Used oil is pressed out of a tank through this boss, from a pick-up tube inside to a hose elbow outside. Distances are from the tank's vertical axis, along the boss's horizontal centre line.

- Tank wall: steel, 1.5 mm thick, outer radius 195 mm, with a 30.3 mm hole.
- Elbow: G1/2 male thread, which enters 12 mm. The boss's outer face has to be at 208 mm.
- Pick-up tube: steel, 19 mm outside and 16 mm inside, with its end at 182 mm.
- The boss may reach in to 165 mm at most.

The passage must stay at least 12 mm clear. Pressure is 0.5 bar in use and 0.7 bar at most, with oil at up to 80 °C. The joint to the tank must be tight and take the torque of screwing in the elbow. We build 3,000 tanks a year.

A 1.5 mm wall can't hold a pipe thread, so the boss supplies the length. It is turned from 30 mm bright bar in S235, which welds to both wall and tube.

It is 32 mm long, from 208 to 176 mm. That leaves 13 mm outside the wall, which keeps the thread's mouth away from the weld, and gives the pick-up tube a 6 mm deep seat at the inner end.

One 19.1 mm drill goes right through. It is within the limits for tapping G1/2 and also the seat for the 19 mm tube, so the far end needs no second setting. The thread's bore is 18 mm deep, which leaves the tap 6 mm to run out beyond the elbow's 12 mm. About 4.5 mm of wall remains round the thread. The outer edge has a 1 mm chamfer.

The part in FreeCAD (millimetres):

```python
"""Outlet boss. Tapped G1/2 from the face, z = 0; the pick-up tube sits in the far end."""

import FreeCAD as App
import Part
from FreeCAD import Vector

G12 = (20.955, 1.814)
OUTLET_D, OUTLET_L, OUTLET_TAP, OUTLET_BORE = 30, 32, 18, 19.1

boss = Part.makeCylinder(OUTLET_D / 2, OUTLET_L, Vector(0, 0, -OUTLET_L))
rim = [e for e in boss.Edges if e.CenterOfMass.z > -0.01]
boss = boss.makeChamfer(1, rim)

bore = Part.makeCylinder(OUTLET_BORE / 2, OUTLET_L, Vector(0, 0, -OUTLET_L))
tap = Part.makeCylinder(G12[0] / 2, OUTLET_TAP, Vector(0, 0, -OUTLET_TAP))

result = boss.cut(bore).cut(tap)
Part.show(result)
```
